- Turns two rows of 1.588 mm balls back at the end of a linear carriage.
- Datum: x outward from this part's inner face, y from the rail's middle, z from the bed.
- Balls turn from y ±4.75 to ±7.35 at z 4.2, in a 1.8 mm track. Half-round guides of 0.6 mm radius on the neighbouring plate, centred on this part's inner face, form the inner wall.
- Rail: 9 x 6.5 mm, with grooves of about 0.8 mm radius round y ±4.75. Balls must be lifted out of these.
- A 0.35 mm spring wire lies along each groove at y ±3.65, in a 0.7 mm wide slot in the groove's floor that reaches in to y ±3.35. It must hook round this part, flush with its outer face. A flat seal covers it.
- The 0.8 mm plate and the steel body behind it have 1.2 mm holes at y ±8.4, z 6.4, 1.8 mm deep in the body, for alignment.
- M1.6 screws at y ±6.4, z 7.1 clamp with 94 N each.
- Body outline: 20 mm wide, z 2 to 10.
- Greased, 0 to 60 °C; 400,000 a year.

I mould it in acetal, which slides well against balls and takes the turns, hooks and alignment in one piece.

Its 2.9 mm thickness adds up from the turn: 2.2 mm to the outer wall, 0.35 mm of plastic and 0.35 mm for the wire. The wire's groove is 0.45 mm wide, and its bed has rounded corners that the hooks can grip.

A tongue of 0.6 mm radius enters each rail groove with about 0.2 mm of clearance. Deeper in the groove, a thin keel lies on the wire and reaches to 0.7 mm from the inner face, so it gets under the ball early in the turn.

Two pegs, 1.24 mm in diameter and 2.2 mm long, press into the 1.2 mm holes and line up the track. Turns and pegs release toward the body, wire grooves toward the seal. The outer sides have 0.5 degrees of draft. Each side also has a short groove.

CAD program (FreeCAD, mm):

```python
"""End cap."""

import math

import FreeCAD as App
import Part
from FreeCAD import Vector

RAIL_W = 9
RAIL_H = 6.5
CHAMFER = 0.3
RACE_Y, RACE_Z = 4.75, 4.2  # centre of the loaded balls
TURN_R, TRACK_D = 1.3, 1.8  # turn, and bore of the unloaded track
TURN_Y = RACE_Y + TURN_R
SCREW_Y = 6.4
SCREW_Z = 7.1
SCREW_CLEAR_D = 1.8
END_W, END_BOTTOM, END_TOP, END_CORNER = 19.4, 2.3, 9, 0.5
END_GAP, DRAFT = 0.2, 0.5
CAP_T = 2.9
FLUTE_Z, FLUTE_H, FLUTE_L, FLUTE_DEPTH, FLUTE_R = 3.5, 0.8, 2.1, 0.3, 0.2  # in the cap's sides
SCOOP_R, SCOOP_TIP = 0.6, 1.3  # tongue in the rail's groove
KEEL_TIP = 0.7  # the scoop's keel lies on the wire in the rail's slot, and reaches under the balls
GROOVE_W, GROOVE_L, GROOVE_DEPTH = 0.45, 5.5, 1.3  # for the wire's hook
PEG_Y, PEG_Z, PEG_D, PEG_L, PEG_LEAD = 8.4, 6.4, 1.24, 2.2, 0.15  # the cap's pegs line up cap, plate and body
WIRE_D, WIRE_Y, WIRE_BEND_R = 0.35, 3.65, 1.6
X, Z = Vector(1, 0, 0), Vector(0, 0, 1)


def both_sides(y, z, x=0):
    return [Vector(x, y, z), Vector(x, -y, z)]


def rounded_bar(length, width, height, corner):
    """A bar along X, centred on Y and standing on Z = 0, with its long edges rounded."""
    bar = Part.makeBox(length, width, height, Vector(0, -width / 2, 0))
    return bar.makeFillet(corner, [e for e in bar.Edges if e.BoundBox.XLength > length / 2])


def rail_room(gap, corner=CHAMFER):
    """The opening that straddles the rail."""
    return rounded_bar(CAP_T, RAIL_W + 2 * gap, RAIL_H + gap, corner)


def end_outline(x, inset):
    """The outline that plate and cap share, at x, with every side moved in by inset."""
    y, bottom, top = END_W / 2 - inset, END_BOTTOM + inset, END_TOP - inset
    c = END_CORNER - (2 - math.sqrt(2)) * inset
    points = [
        (y - c, bottom), (y, bottom + c), (y, top - c), (y - c, top),
        (c - y, top), (-y, top - c), (-y, bottom + c), (c - y, bottom),
    ]
    return Part.makePolygon([Vector(x, *p) for p in points + points[:1]])


def turn_room():
    """The room in which the balls turn round a guide."""
    r = TRACK_D / 2
    a, b = Vector(0, 0, -r), Vector(0, -TURN_R, -r)
    c, d = Vector(0, -TURN_R, r), Vector(0, 0, r)
    profile = Part.Wire([
        Part.makeLine(a, b),
        Part.Arc(b, Vector(0, -TURN_R - r, 0), c).toShape(),
        Part.makeLine(c, d),
        Part.makeLine(d, a),
    ])
    return Part.Face(profile).revolve(Vector(0, 0, 0), Z, 180)


def wire_beds():
    """What the wires' hooks lie on; each bed runs on along the rail as the keel of its scoop."""
    length = CAP_T - WIRE_D - KEEL_TIP
    width = 2 * (TURN_Y - WIRE_Y) - WIRE_D
    bed = Part.makeBox(length, width, GROOVE_W, Vector(KEEL_TIP, -width / 2, -GROOVE_W / 2))
    bends = [
        e for e in bed.Edges
        if e.BoundBox.ZLength > GROOVE_W / 2 and e.CenterOfMass.x > KEEL_TIP + length / 2
    ]
    bed = bed.makeFillet(WIRE_BEND_R - WIRE_D / 2, bends)
    return [bed.translated(p) for p in both_sides(TURN_Y, RACE_Z)]


inset = CAP_T * math.tan(math.radians(DRAFT))
cap = Part.makeLoft([end_outline(0, 0), end_outline(CAP_T, inset)], True, True)
cap = cap.cut(rail_room(END_GAP))

# Scoops, with their backs chamfered to find the rail's grooves
scoops = []
for p in both_sides(RACE_Y, RACE_Z):
    scoops.append(Part.makeCylinder(SCOOP_R, CAP_T - CHAMFER - SCOOP_TIP, p + X * SCOOP_TIP, X))
    scoops.append(Part.makeCone(SCOOP_R, SCOOP_R - CHAMFER, CHAMFER, p + X * (CAP_T - CHAMFER), X))
cap = cap.fuse(scoops).removeSplitter()
cap = cap.fuse(wire_beds()).removeSplitter()
cap = cap.cut([turn_room().translated(p) for p in both_sides(TURN_Y, RACE_Z)])

# Wire grooves in the outer face, round the back of each turn
groove = Part.makeBox(
    2 * GROOVE_DEPTH, GROOVE_L, GROOVE_W, Vector(-GROOVE_DEPTH, -GROOVE_L / 2, -GROOVE_W / 2)
)
for p, bed in zip(both_sides(TURN_Y, RACE_Z, CAP_T), wire_beds()):
    cap = cap.cut(groove.translated(p).cut(bed))

flute = rounded_bar(FLUTE_L, 2 * FLUTE_DEPTH, FLUTE_H, FLUTE_R)
cap = cap.cut([flute.translated(p) for p in both_sides(END_W / 2, FLUTE_Z - FLUTE_H / 2, CAP_T - FLUTE_L)])
cap = cap.cut([Part.makeCylinder(SCREW_CLEAR_D / 2, CAP_T, p, X) for p in both_sides(SCREW_Y, SCREW_Z)])

pegs = []
for p in both_sides(PEG_Y, PEG_Z):
    shank = PEG_L - PEG_LEAD
    pegs.append(Part.makeCylinder(PEG_D / 2, shank, p, -X))
    pegs.append(Part.makeCone(PEG_D / 2, PEG_D / 2 - PEG_LEAD, PEG_LEAD, p - X * shank, -X))
cap = cap.fuse(pegs).removeSplitter()

result = cap
Part.show(result)
```
